- Top piece of a bench stand: the user carries the loaded stand by it, and unscrews it by hand to free the holders below. Heights are from the shoulder of a steel spindle.
- The spindle ends in an M6 thread, 12 mm long, above that 10 mm shoulder. The joint must stay tight for years between 5 and 40 °C.
- Eight plastic fingers stand round the spindle up to −9 mm, within a circle of 34.6 mm. They must be kept from spreading.
- The holders' keys between the fingers end at −13.5 mm. They are to be capped but not pressed, and rise 0.25 mm when warm.
- The holders leave a circle of 38.5 mm at −13 mm, widening upward.
- Top no higher than +66.5 mm.
- Pull 60 N; tightening 0.7 N m.
- Ethanol wipes, gloved hands. 10,000 a year.

A thread in plastic, or plastic under the clamp, would creep loose. I therefore mould an 8.0 mm hole for a heat-set brass M6 bush and end the boss 0.2 mm above the shoulder, so that only brass meets steel.

The rest is one ABS moulding, a dome 79.5 mm high and 38.4 mm across. Its skirt has a 34.6 mm bore that rings the fingers. Its lower edge stops 0.5 mm above the keys, so half the gap is left when they rise, and tapers to 37.6 mm to pass between the holders.

A loop with an opening 24 × 42 mm takes a gloved finger and gives a grip for turning. The mould's halves meet in the middle of the loop, and the opening flares 3° both ways to let them part. A side core forms skirt and boss and reaches up into the legs, which would otherwise be thick enough to sink. The arch stays solid at 6 mm, since the hand pulls there. The 60 N pull is to be tested.

The part in FreeCAD (millimetres):

```python
"""Handle, drawn upward from its lower edge at z = 0; the spindle's shoulder is at z = 13.
HEIGHT, HANDLE_SEAT_Z, HUB_Z and HANDLE_Z are heights above the bench."""

from math import pi, radians, sqrt, tan

import FreeCAD as App
import Part
from FreeCAD import Vector

HEIGHT = 408
WALL, RIB, DRAFT = 2.5, 1.5, 0.7
HANDLE_SEAT_Z = 341.5  # the handle's bush tightens on this shoulder, metal on metal
HUB_Z, KEY_H = 319.5, 8.5  # the keys end KEY_H above HUB_Z
CAP_GAP = 0.5  # between keys and handle, in which the keys rise when warm
HANDLE_Z = HUB_Z + KEY_H + CAP_GAP
FINGERTIP_R = 17.1
HANDLE_R, HANDLE_DOME, HANDLE_H = 19.2, 54, HEIGHT - HANDLE_Z
SKIRT_LEAD, SKIRT_LEAD_H, SKIRT_PLAY = 0.4, 3, 0.2  # the skirt goes in between the holders' roots and rings the fingertips
EYE_Z, EYE_W, EYE_H, EYE_CORNER, EYE_FLARE, EYE_EDGE = 31.5, 24, 42, 4, 3, 1.5
LEG_CORE = [(14.9, 27.5, 2.6, 10), (14.4, 50.5, 1.2, 7)]  # place, height, thickness, width
BUSH_L = 12.7
BUSH_HOLE = 8
BUSH_PROUD = 0.2
BUSH_BOSS_D = 15
BUSH_WELL_D = 7
BUSH_Z = HANDLE_SEAT_Z - HANDLE_Z


def lean(height):
    """What the draft comes to over a height."""
    return height * tan(radians(DRAFT))


def eye_plan(grow):
    """The handle's opening, as seen from the front."""
    half = EYE_W / 2 + grow
    low, spring = EYE_Z - grow, EYE_Z + EYE_CORNER
    r = EYE_CORNER + grow - 0.5
    d = r * (1 - sqrt(0.5))
    arch = Part.Ellipse(Vector(0, 0, EYE_Z + EYE_H + grow), Vector(half, 0, spring), Vector(0, 0, spring))
    return Part.Wire([
        arch.toShape(-pi / 2, pi / 2),
        Part.makeLine(Vector(half, 0, spring), Vector(half, 0, low + r)),
        Part.Arc(Vector(half, 0, low + r), Vector(half - d, 0, low + d), Vector(half - r, 0, low)).toShape(),
        Part.makeLine(Vector(half - r, 0, low), Vector(r - half, 0, low)),
        Part.Arc(Vector(r - half, 0, low), Vector(d - half, 0, low + d), Vector(-half, 0, low + r)).toShape(),
        Part.makeLine(Vector(-half, 0, low + r), Vector(-half, 0, spring)),
    ])


def leg_core(side, x, z, thick, wide):
    center = Vector(side * x, 0, z)
    section = Part.Ellipse(center + Vector(0, wide / 2, 0), center - Vector(thick / 2, 0, 0), center)
    return Part.Wire([section.toShape()])


dome_z, ceiling, room_r = HANDLE_H - HANDLE_DOME, EYE_Z - WALL - 0.5, FINGERTIP_R + SKIRT_PLAY

dome = Part.Ellipse(Vector(0, 0, HANDLE_H), Vector(HANDLE_R, 0, dome_z), Vector(0, 0, dome_z))
sides = Part.makePolygon([
    Vector(HANDLE_R, 0, dome_z),
    Vector(HANDLE_R, 0, SKIRT_LEAD_H),
    Vector(HANDLE_R - SKIRT_LEAD, 0, 0),
    Vector(0, 0, 0),
    Vector(0, 0, HANDLE_H),
])
profile = Part.Face(Part.Wire([dome.toShape(0, pi / 2)] + sides.Edges))
handle = profile.revolve(Vector(0, 0, 0), Vector(0, 0, 1), 360)

flare = HANDLE_R * tan(radians(EYE_FLARE))
for side in (1, -1):
    mouth = eye_plan(flare).translated(Vector(0, side * (HANDLE_R + 1), 0))
    handle = handle.cut(Part.makeLoft([eye_plan(0), mouth], True))
outside = [f for f in handle.Faces if isinstance(f.Surface, Part.SurfaceOfRevolution)][0]
rims = [e for e in outside.Edges if e.BoundBox.ZMin > EYE_Z - 2 and abs(e.BoundBox.Center.y) > 1]
handle = handle.makeFillet(EYE_EDGE, rims)

# room with the boss and its ribs
room = Part.makeCone(room_r, room_r - lean(ceiling), ceiling)
room = room.fuse(Part.makeCone(room_r + SKIRT_LEAD, room_r - SKIRT_LEAD, 2 * SKIRT_LEAD))
bush_end = Vector(0, 0, BUSH_Z + BUSH_PROUD)
room = room.cut(Part.makeCone(BUSH_BOSS_D / 2, BUSH_BOSS_D / 2 + lean(ceiling), ceiling, bush_end))

rib_z, rib_low = BUSH_Z + 2, (RIB - 0.2) / 2
rib_high = rib_low + lean(ceiling)
rib_section = Part.makePolygon([
    Vector(-HANDLE_R, -rib_low, rib_z),
    Vector(-HANDLE_R, rib_low, rib_z),
    Vector(-HANDLE_R, rib_high, rib_z + ceiling),
    Vector(-HANDLE_R, -rib_high, rib_z + ceiling),
    Vector(-HANDLE_R, -rib_low, rib_z),
])
rib = Part.Face(rib_section).extrude(Vector(2 * HANDLE_R, 0, 0))
for angle in (45, 135):
    room = room.cut(rib.rotated(Vector(0, 0, 0), Vector(0, 0, 1), angle))

room = room.fuse(Part.makeCone(BUSH_HOLE / 2 + 0.4, BUSH_HOLE / 2 - 0.4, 0.8, bush_end))
room = room.fuse(Part.makeCylinder(BUSH_HOLE / 2, BUSH_Z + BUSH_L + 1))
room = room.fuse(Part.makeCone(BUSH_WELL_D / 2 + lean(ceiling), BUSH_WELL_D / 2, ceiling))
for side in (1, -1):  # the loop's legs are cored
    room = room.fuse(Part.makeLoft([leg_core(side, *row) for row in LEG_CORE], True))

result = handle.cut(room.removeSplitter())
Part.show(result)
```
